On top of a drone's camera head sits a forward team lamp, and it needs a lens. The quantity is 5,000 a year.

The housing's window is 9.3 mm wide, 8.3 high and 1.2 deep, with corners of 2.4 mm radius. In the middle of its lower edge is a notch 2 mm wide and 0.5 deep. Behind the window an 8 mm round bore holds a lamp board, 7.6 mm across, whose front lies 3.1 mm behind the housing's face. The board rests on a ledge behind it, but nothing yet keeps it from coming forward. The light source sits in the board's middle. Expect head-on hits in play.

I fill the window with a plate of polycarbonate, 9.1 × 8.1 mm and 1.2 thick, so it lies flush and has 0.1 mm all round for bonding. Polycarbonate passes light and stands head-on hits. The round bore behind is narrower than the window, so the plate's edges rest on the housing.

Two legs on the back, 1.9 mm long, reach the board's front and hold it on its ledge. They stand 4.8 mm apart, one on each side of the light source. A low boss, 4 mm wide and 0.5 high, stands in the middle of the front.

The part is injection moulded, with its gate in the middle of the lower edge: the housing's notch gives the gate mark its room.

The model, in FreeCAD:

```python
"""Beacon lens. z = 0 is the plate's back, 1.2 mm behind the housing's face; +Z points ahead and +Y up."""

from math import radians, tan

import FreeCAD as App
import Part
from FreeCAD import Vector

DRAFT = 1
SIDES = (1, -1)
LENS_T = 1.2
LENS_LEG = 1.9
BEACON_WINDOW = (9.3, 8.3, 2.4)


def slope(angle):
    return tan(radians(angle))


def block(x, y, z, draft=0):
    """A box between pairs of limits, narrowing from the first height to the second."""
    (x0, x1), (y0, y1) = sorted(x), sorted(y)
    wires = []
    for h, by in ((z[0], 0), (z[1], abs(z[1] - z[0]) * slope(draft))):
        wires.append(Part.makePolygon([
            Vector(x0 + by, y0 + by, h),
            Vector(x1 - by, y0 + by, h),
            Vector(x1 - by, y1 - by, h),
            Vector(x0 + by, y1 - by, h),
            Vector(x0 + by, y0 + by, h),
        ]))
    return Part.makeLoft(wires, True, True)


def slab(width, length, radius, thickness):
    """A solid with rounded corners."""
    box = Part.makeBox(width, length, thickness, Vector(-width / 2, -length / 2, 0))
    corners = [e for e in box.Edges if e.BoundBox.ZLength > thickness / 2]
    return box.makeFillet(radius, corners)


def lens_legs():
    """They hold the lamp board down on its ledge."""
    return [block((side * 2.4, side * 3.7), (-1.2, 1.2), (0.1, -LENS_LEG), DRAFT) for side in SIDES]


width, height, radius = BEACON_WINDOW
lens = slab(width - 2 * 0.1, height - 2 * 0.1, radius - 0.1, LENS_T)
dome = [
    Part.makeCone(2, 1.2, 0.4, Vector(0, 0, LENS_T)),
    Part.makeCone(1.2, 0, 0.1, Vector(0, 0, LENS_T + 0.4)),
]

result = lens.multiFuse(dome + lens_legs()).removeSplitter()
Part.show(result)
```
